Please close the round recess on the left of a robot's shoulder. It hides eight screw heads, on a 50 mm circle round the joint axis, that stand 3 mm above the recess floor.

Take the axis and that floor as datum. Above the axis the recess is a half circle of 53.7 mm radius. Below, arcs of 35.7 mm radius lead to points 39.4 mm to each side and 28.6 mm down, and a 65.7 mm arc joins them, 41.7 mm below the axis at its lowest. The recess wall is about 8.6 mm high at the lowest point, runs out to nothing beside the axis, and is under 1 mm at the top. Three M3 threads, 7 mm deep, lie at (0, 44) and (±38, −10). The cap takes knocks and leaning hands, indoors, and comes off for service. 1,200 a year.

A light shell that takes knocks, 1,200 times a year, suits injection moulding in PC-ABS, painted to match the casting. The outline follows the recess with 0.7 mm to spare all round, for paint and the casting's tolerance. Beside the axis, where the recess has no wall, its floor ends about 1 mm inside the cap's edge, so only about half of the 2 mm rim bears there.

The wall is 2 mm and the top a shallow dome of 330 mm radius, 10.5 mm high. Its centre lies 13 mm below the axis, so the cap falls toward the top, as the recess wall does. Inside, it still clears the eight screw heads by more than 2.5 mm.

The fixing screws bear 2.5 mm above the floor. At the upper one the dome is only 5.5 mm high, so a 3 mm head lies about flush. The sides have 3° of draft, the outer edge a 2.8 mm radius, and the inner corners 1.3 mm. The rim has a small flat for the gate.

The part in CadQuery (millimetres):

```python
"""Shoulder cap, drawn in place on the shoulder: z is up and y points out of the recess.

The joint axis (J2) runs along y at x = 0, z = 345; the recess floor is at y = 72.
"""

import cadquery as cq

J2_HEIGHT = 345
DRAFT = 3
CAP_SEAT, CAP_R, CAP_CROWN, CAP_DOME, CAP_DOME_Z = 72, 53, 82.5, 330, 332
CAP_SCREWS = [(0, 389), (38, 335), (-38, 335)]
COVER_WALL = 2
COVER_BLEND = 1.3  # inside, where walls meet: over half of the thickest wall
SEAT = 2.5  # from the rim of the cover to the heads of its screws


def cap_outline(less=0.0):
    """Half a circle round J2 above; below, a flatter arc between two tighter ones."""
    r = CAP_R - less
    side = r - 18
    x, z = 18 + 0.6 * side, J2_HEIGHT - 0.8 * side
    return (
        cq.Workplane(cq.Plane(origin=(0, CAP_SEAT, 0), xDir=(-1, 0, 0), normal=(0, 1, 0)))
        .moveTo(r, J2_HEIGHT)
        .threePointArc((0, J2_HEIGHT + r), (-r, J2_HEIGHT))
        .tangentArcPoint((-x, z), relative=False)
        .tangentArcPoint((x, z), relative=False)
        .tangentArcPoint((r, J2_HEIGHT), relative=False)
        .close()
    )


def domed(less, blend):
    """The drafted outline under the dome, with the edge of the dome rounded."""
    dome = cq.Workplane(origin=(0, CAP_CROWN - CAP_DOME, CAP_DOME_Z)).sphere(CAP_DOME - less)
    return (
        cap_outline(less)
        .extrude(90 - CAP_SEAT, taper=DRAFT)
        .intersect(dome)
        .faces(">Y")
        .edges()
        .fillet(blend)
    )


def revolved(points):
    """A solid of revolution about y from (radius, y) points."""
    return cq.Workplane("XY").polyline(points).close().revolve(360, (0, 0), (0, 1))


outside = domed(0, 2.8)
room = domed(COVER_WALL, COVER_BLEND)

# a flat on the rim for the gate
gate = cq.Workplane(origin=(-CAP_R - 0.05, CAP_SEAT, J2_HEIGHT - 2.2)).box(1.25, 1.4, 4.4, centered=False)
outside = outside.union(gate)

# bosses and recesses for M3 screws
boss = revolved([(0, -1), (4.5, -1), (5.3, 30), (0, 30)])
recess = revolved([(0, 0), (1.7, 0), (1.8, SEAT), (3.1, SEAT), (3.6, 30), (0, 30)])

for x, z in CAP_SCREWS:
    room = room.cut(boss.translate((x, CAP_SEAT, z)))

result = outside.cut(room)
for x, z in CAP_SCREWS:
    result = result.cut(recess.translate((x, CAP_SEAT, z)))
```
